Each flank of our driverless truck shows a bare steel rail low down, and I want a trim plate on it that hides the rail's raw rear end. Two per truck, 300 a year, same part left and right if possible.

Measure from the rail's upper rear corner. The rail's outer face is flat, 122 mm high. A 12 mm thick plate lies on it from 405 mm forward. The bumper's upper edge runs 127 mm below the rail's top. The trim may stand up to 60 mm behind the rail's end, but watch the safety scanner: its centre is 194 mm behind that end and 39 mm inboard of the rail's face, and it scans 65 mm below the rail's top. Anything standing out there hides floor. It carries no load; floor dirt and shoes are what it meets.

Nothing loads this plate, so it is 3 mm aluminium 5052, laser-cut and powder coated, flat on both faces so that one part fits either side. It is bonded on and needs no holes.

The top edge is flush with the rail's. The front edge stops 397 mm forward, 8 mm short of the lapped plate, and the lowest edge is 125 mm down, 2 mm above the bumper. Toward the front the lower edge steps up, which is styling. All corners are rounded at 8 mm.

The pointed tail stands 39 mm behind the rail and hides its end from the side. From straight behind, a flat plate leaves the end's 20 mm width in sight, and a tab folded over it would make the part handed. So I have asked the frame's designer to have the rail's end face, 20 x 122 mm, ground smooth before welding and painted with the frame. What shows from behind is then painted steel and no raw cut. The tail has a price: at scan height the scanner's line of sight moves from atan(39/194) = 11 degrees off the flank to atan(42/160) = 15 degrees. If the hidden strip must shrink, this tail is the first thing to cut back.

The model, in FreeCAD:

```python
"""Side trim. x points forward and z up; the rail's upper rear corner is at x = -930, z = 227, and the plate's mid-plane is y = 0."""

import FreeCAD as App
import Part
from FreeCAD import Vector

TRIM = ((-937, 227), (-550, 227), (-533, 205), (-533, 172), (-743, 172), (-818, 102), (-938, 102), (-970, 148))
TRIM_T = 3

outline = Part.makePolygon([Vector(x, -TRIM_T / 2, z) for x, z in TRIM + TRIM[:1]])
plate = Part.Face(outline).extrude(Vector(0, TRIM_T, 0))
corners = [e for e in plate.Edges if abs(e.CenterOfMass.y) < 0.01]

result = plate.makeFillet(8, corners)
Part.show(result)
```
